An absorber's upper eye swings on a fixed post of 11.95 mm diameter and must not creep along it. On the hull's side a shoulder stops it. We need the piece that stops it on the other side.

Measured from the hull, the eye's place ends at 118 mm, and the inner face of the side plate, screwed flat to the post's end, is at 157 mm. The eye's bushing is 12.05 mm in the bore, chamfered to 13.2 mm at its mouth, and the eye itself is 20 mm across and 15.7 mm wide, in a place of 16 mm. It must stay free to swing by some degrees.

Side thrust from the absorber stays below 100 N. Grit and water get in. Each robot has 14 of these places, so 700 pieces a year.

Only a light side thrust has to be carried, so a plain ring is enough, turned and parted off 6061 bar.

Its length is 39 mm, the whole distance from the eye's place to the side plate. The plate then holds it without any fastener, and the absorber's eye, made slightly narrower than its place, keeps the play it needs to swing.

The bore is 12 mm, a sliding fit on the 11.95 mm post. The outside is 16 mm: wider than the 13.2 mm chamfer in the eye's mouth, so the ring bears on solid metal, and still inside the eye's 20 mm. That leaves a 2 mm wall with 88 mm² of section, and 100 N makes about 1 MPa. Both ends have 0.4 mm chamfers inside and out, so the ring starts easily on the post.

CAD program (CadQuery, mm):

```python
"""Post spacer. z = 0 is its end at the eye, 118 mm from the hull.

TRACK_X (the middle of the eye's place) and PLATE_X are measured from the robot's middle; EYE_W is the width of the eye's place.
"""

import cadquery as cq

TRACK_X = 345
EYE_W = 16
PLATE_X = 392

outside = 16
bore = 12
length = PLATE_X - TRACK_X - EYE_W / 2
edge = 0.4

ring = (
    cq.Workplane("XY")
    .circle(outside / 2)
    .circle(bore / 2)
    .extrude(length)
    .edges("%CIRCLE")
    .chamfer(edge)
)

result = ring
```
